A model jet's wing has a 1 mm ABS upper skin that would buckle near the root. At 6 g it is pressed with 1.3 MPa along the span. We want a stiffener inside it.

In mm from the nose tip, x aft and y outboard: the stiffener runs straight in plan from 980, 388 to 1253, 703. The skin's inner face lies about 57, 36 and 25 above the wing's mid-plane at the start, middle and end of that line, in a smooth curve taken from the wing's lines. The root rib's inner face is at y 386.5. Ribs at y 540 (3 thick) and y 694 (6 thick) cross the line and can be notched.

It goes in before the wing closes. Two a year, one in each wing.

What keeps a thin skin from buckling is bending stiffness square to it, so the stiffener stands on edge. A batten 7 mm deep and 3 mm thick has 3 × 7³ / 12 = 86 mm⁴. In plywood, at about 9 GPa, it is some forty times as stiff as a 100 mm wide strip of the skin.

I laser cut it from flat sheet. The line is straight in plan, so all the curvature lies in the plane of the sheet, and the batten needs no bending. Its upper edge follows the skin's inner face; the lower edge runs parallel. The laser cuts the edge square, but the skin rises by 0.4 to 0.5 mm across the 3 mm of the sheet. So the glue line is 0.15 mm at the outboard face and opens to 0.5 to 0.6 mm at the inboard one; I fill it with thickened epoxy.

It is 417 mm long and starts just clear of the root rib. The depth stays even and I cut no notches in it: the ribs take the notches, so the batten runs through unbroken.

The model, in CadQuery:

```python
"""Wing stringer 1, lying flat as it is cut: x runs along it from its start at 980, 388, y up from the wing's mid-plane, z through its thickness."""

import math
import cadquery as cq

BOND = 0.15
BODY_HALF = 380
WING_WALL = 1.0
LEADING_EDGE = [(0, 0), (50, 29), (100, 122), (150, 250), (235, 450), (380, 715), (500, 915), (640, 1102), (800, 1255), (1030, 1420), (1300, 1591), (1650, 1806)]  # y, x
BODY_ROWS = [  # x, deck at the wing root
    (0, 88), (400, 85), (700, 79), (900, 74), (1090, 70), (1250, 63), (1430, 40), (1630, 6), (1750, -18)]
BODY_NOSE = 230  # length over which the deck rounds off to the leading edge at the wing root
WING_ROWS = [  # y, trailing edge x, thickness in per cent
    (380, 1590, 13), (560, 1587, 12.5), (745, 1642, 12), (930, 1714, 11), (1280, 1819, 10.5), (1650, 1922, 10.5)]
BLEND_END = 760  # the body's section has become the wing's airfoil here


def faired(xs, ys):
    """The natural cubic spline through the offsets, as a function."""
    h = [b - a for a, b in zip(xs, xs[1:])]
    diagonal, right, bend = [1.0], [0.0], [0.0] * len(xs)
    for i in range(1, len(h)):
        carry = h[i - 1] / diagonal[-1] if i > 1 else 0
        diagonal.append(2 * (h[i - 1] + h[i]) - carry * h[i - 1])
        right.append(6 * ((ys[i + 1] - ys[i]) / h[i] - (ys[i] - ys[i - 1]) / h[i - 1]) - carry * right[-1])
    for i in range(len(h) - 1, 0, -1):
        bend[i] = (right[i] - h[i] * bend[i + 1]) / diagonal[i]

    def curve(x):
        i = sum(knot <= x for knot in xs[1:-1])
        a, b = (xs[i + 1] - x) / h[i], (x - xs[i]) / h[i]
        return a * ys[i] + b * ys[i + 1] + ((a ** 3 - a) * bend[i] + (b ** 3 - b) * bend[i + 1]) * h[i] ** 2 / 6
    return curve


def mix(a, b, t):
    return a + (b - a) * t


def steps(a, b, count):
    return [mix(a, b, k / count) for k in range(count + 1)]


def columns(rows):
    first, *others = zip(*rows)
    return [faired(first, other) for other in others]


leading_edge, = columns([(-y, x) for y, x in LEADING_EDGE[:0:-1]] + LEADING_EDGE)
deck_root, = columns(BODY_ROWS)
trailing_edge, wing_thickness = columns(WING_ROWS)


def airfoil(t):
    """Half thickness of the NACA four-digit section of thickness 1, at t of its chord."""
    return 5 * (0.2969 * math.sqrt(t) - 0.126 * t - 0.3516 * t ** 2 + 0.2843 * t ** 3 - 0.1036 * t ** 4)


def body_height(aft):
    """Height of the deck at the wing root, so far aft of the leading edge."""
    return deck_root(leading_edge(BODY_HALF) + aft) * math.sqrt(1 - math.exp(-aft / BODY_NOSE))


def wing_height(aft, y):
    """Height of the wing's upper side, so far aft of the leading edge."""
    chord, root_chord = trailing_edge(y) - leading_edge(y), trailing_edge(BODY_HALF) - leading_edge(BODY_HALF)
    t, out = aft / chord, min(max((y - BODY_HALF) / (BLEND_END - BODY_HALF), 0), 1)
    root = body_height(t * root_chord) - body_height(root_chord) * t ** 4.5
    section = mix(root / root_chord * 100 / WING_ROWS[0][2], airfoil(t), out ** 3 * (10 - 15 * out + 6 * out ** 2))
    return section * chord * wing_thickness(y) / 100 + t / 2


def wing_point(s, y, depth):
    """The point s squared aft of the leading edge at station y, moved in by depth, and still at that station."""
    def outside(s, v):
        return leading_edge(v) + s * s, wing_height(s * s, v)

    v = y
    for _ in range(12):
        (x, z), (xs, zs), (xv, zv) = outside(s, v), outside(s + 1e-4, v), outside(s, v + 1e-3)
        normal = (-(zs - z) * 1e-3, (zs - z) * (xv - x) - (xs - x) * (zv - z), (xs - x) * 1e-3)
        inward = -depth / math.hypot(*normal)
        last, v = v, y - inward * normal[1]
        if abs(last - v) < 1e-3:
            break
    return x + inward * normal[0], z + inward * normal[2]


def wing_z(x, y, depth):
    """Height of the surface that lies depth under the outside."""
    low, high = 0.0, math.sqrt(max(x - leading_edge(y), 0) + 4 * depth) + 1
    for _ in range(19):
        s = (low + high) / 2
        low, high = (s, high) if wing_point(s, y, depth)[0] < x else (low, s)
    return wing_point(s, y, depth)[1]


PLY = 3
START, END = (980, 388), (1253, 703)
STRINGER_DEPTH = 7
STATIONS = 44

length = math.dist(START, END)
cos, sin = (END[0] - START[0]) / length, (END[1] - START[1]) / length


def top_edge(u):
    """Height at which both faces of the stringer clear the upper skin and its bond; u runs along it."""
    faces = [(START[0] + u * cos + w * sin, START[1] + u * sin - w * cos) for w in (-PLY / 2, PLY / 2)]
    return min(wing_z(x, y, WING_WALL + BOND) for x, y in faces)


top = [(u, top_edge(u)) for u in (mix(0, length, (1 - math.cos(t)) / 2) for t in steps(0, math.pi, STATIONS))]
bottom = [(u, z - STRINGER_DEPTH) for u, z in top]

result = (
    cq.Workplane("XY")
    .spline(top)
    .lineTo(*bottom[-1])
    .spline(bottom[-2::-1], includeCurrent=True)
    .close()
    .extrude(PLY / 2, both=True)
)
```
